This panel closes the rear of a drawer that carries 5 kg of clothes. 15,000 are needed a year. Heights are from the drawer box's lower edge.

- It stands between two 12 mm sides, 690.5 mm apart and 140 high.
- Each side is fixed to its end by 3.5 x 35 screws at heights 44 and 108 and a 6 mm dowel at 76, all 6 mm behind the panel's inner face.
- The drawer's bottom, a 3 mm sheet with its underside at 20, slides in from the front and must be held 5.5 mm deep along the whole rear edge.
- A support strip under that sheet butts against the inner face at the middle. Two 3.5 x 35 screws reach it from behind, 16 mm either way, at height 12.5.
- Hands reach over the top edge.

The fixings lie 6 mm behind the inner face, so 12 mm MDF puts them in the middle of the ends, with 3 mm of board on each side of the dowel. The panel is 690.5 x 140 mm, level with the sides.

The groove for the bottom runs the full length, because the sides cover its ends and a saw can cut it in one pass. It is 6 mm deep, which leaves 0.5 mm behind the sheet and half the board's thickness, and 3.5 mm wide for sheet and sealer.

Pilots of 2.5 mm run 23.5 mm into each end for the side screws. The support's two screws come through from the rear face, where their heads are countersunk. The top edges are rounded by 1 mm, and one coat of sealer is enough inside the chest.

CAD program (CadQuery, mm):

```python
"""Drawer back."""

import cadquery as cq

BOARD = 15
THIN = 12
EDGE_R = 1
INNER = 740
BOX_H = 140
GROOVE_Z = 20
GROOVE_W = 3.5
GROOVE_DEEP = 6
BOX_DOWEL_Z = 76
RUNNER_SPACE = 12.75
BOX_W = INNER - 2 * (RUNNER_SPACE + THIN)
GRID = 32
DOWEL_L, DOWEL_D, BOX_DOWEL_D = 30, 8, 6
DOWEL_IN = {DOWEL_D: 11, BOX_DOWEL_D: 8}
SPARE = 0.5
BOX_SCREW = (3.5, 35)
PILOT = {3: 2, 3.5: 2.5, 4.2: 3}
CLEARANCE = 0.2
LEFT, RIGHT = HANDS = (-1, 1)

BOX_FIX_Z = (BOX_DOWEL_Z - GRID, BOX_DOWEL_Z + GRID)

back = (
    cq.Workplane("XY")
    .box(BOX_W, THIN, BOX_H, centered=(True, False, False))
    .edges("|X and >Z")
    .fillet(EDGE_R)
)
groove = (
    cq.Workplane("XY", origin=(0, 0, GROOVE_Z))
    .box(BOX_W, GROOVE_DEEP, GROOVE_W, centered=(True, False, False))
)
back = back.cut(groove)

for h in HANDS:
    # local x runs up the end of the board
    end = cq.Workplane(cq.Plane(origin=(h * BOX_W / 2, THIN / 2, 0), xDir=(0, 0, 1), normal=(h, 0, 0)))
    back = (
        back.copyWorkplane(end)
        .pushPoints([(BOX_DOWEL_Z, 0)])
        .hole(BOX_DOWEL_D, DOWEL_L - DOWEL_IN[BOX_DOWEL_D])
    )
    # the screws first pass through the drawer side
    back = (
        back.copyWorkplane(end)
        .pushPoints([(z, 0) for z in BOX_FIX_Z])
        .hole(PILOT[BOX_SCREW[0]], BOX_SCREW[1] + SPARE - THIN)
    )

back = (
    back.copyWorkplane(cq.Workplane("ZX", origin=(0, THIN, GROOVE_Z - BOARD / 2)))
    .pushPoints([(0, h * GRID / 2) for h in HANDS])
    .cskHole(BOX_SCREW[0] + CLEARANCE, 2 * BOX_SCREW[0], 90)
)

result = back
```
